Both wing struts of a small aircraft end at the lower part of its body. Design the piece that takes their pull.

Take the body's centreline, at strut height, as datum. Each strut ends in a rod-end eye, 12 mm wide, for an M8 bolt that runs fore and aft, 166 mm to either side. The skin is at about 145 mm, so the eyes stand outside it. Two upright plywood keels, 6 mm thick, have their inner faces at 78 mm. A 6 mm plywood frame crosses the body just behind the eyes, and can locate the piece. Just ahead of this frame both keels are slotted from below, 9.8 mm wide and up to 10.3 mm above the datum, and the skin has an opening 14 mm wide and 26 mm high on each side.

In a 3 g pull-up each strut pulls with 2.1 kN, outward and 24° upward, and slightly forward. Both sides load together. Expect damp and vibration. One per aircraft, 24 a year.

The sideways pulls are equal and opposite, 1.9 kN each. One straight bar from eye to eye cancels them, and the plywood holds the rest: 0.84 kN upward and 0.2 kN forward.

The bar is 352 mm long, 20 mm high and 9.53 mm thick, laser-cut from 7075-T6. From the keel's outer face to the bolt is 82 mm, so it bends with 69 N·m: 108 MPa on a 635 mm³ section. At the M8 hole the strut pulls about 11 mm ahead of the bar's middle. That adds some 115 MPa of bending to 17 MPa of tension. Both places keep a wide margin to 503 MPa.

The M8 holes are tapped right through, so no nut is needed outside the skin. Two M5 threads, 60 mm from the middle, fix the bar to the frame. All four screws need thread-locker, or vibration can work them loose. Bare 7075 corrodes in damp, most of all beside steel screws, so the bar is anodised, 0.01 mm thick, once it is tapped. About half of that grows outward and takes 0.02 mm off the threads' pitch diameter, which the play of standard 6g screws allows. The bar grows to 9.54 mm, which leaves 0.26 mm of room in the keels' slots. Rounded ends keep the part outside the skin short and smooth.

The part in CadQuery (millimetres):

```python
"""Strut tie, drawn flat: x runs across the body from its centreline, y up from strut height, and z forward from the frame's face."""

import cadquery as cq

PORT, STARBOARD = 1, -1
SIDES = (PORT, STARBOARD)
STRUT_FOOT = (166, 436)  # from the centreline to the bolt, and a height in the aircraft that isn't used here
TIE_T, TIE_H, TIE_SCREW_X = 9.53, 20, 60
STRUT_BOLT = 8  # class 12.9: at 3 g each strut pulls with 2.1 kN

thickness = TIE_T  # anodised 0.01 mm thick once the holes are tapped
holes = [(side * x, 0, d) for side in SIDES for x, d in ((STRUT_FOOT[0], STRUT_BOLT), (TIE_SCREW_X, 5))]

piece = (
    cq.Workplane("XY")
    .rect(2 * STRUT_FOOT[0] + TIE_H, TIE_H)
    .extrude(thickness)
    .edges("|Z")
    .fillet(TIE_H / 2 - 1)
)
for x, y, d in holes:
    piece = piece.cut(cq.Workplane("XY").center(x, y).circle(d / 2).extrude(thickness))

result = piece
```
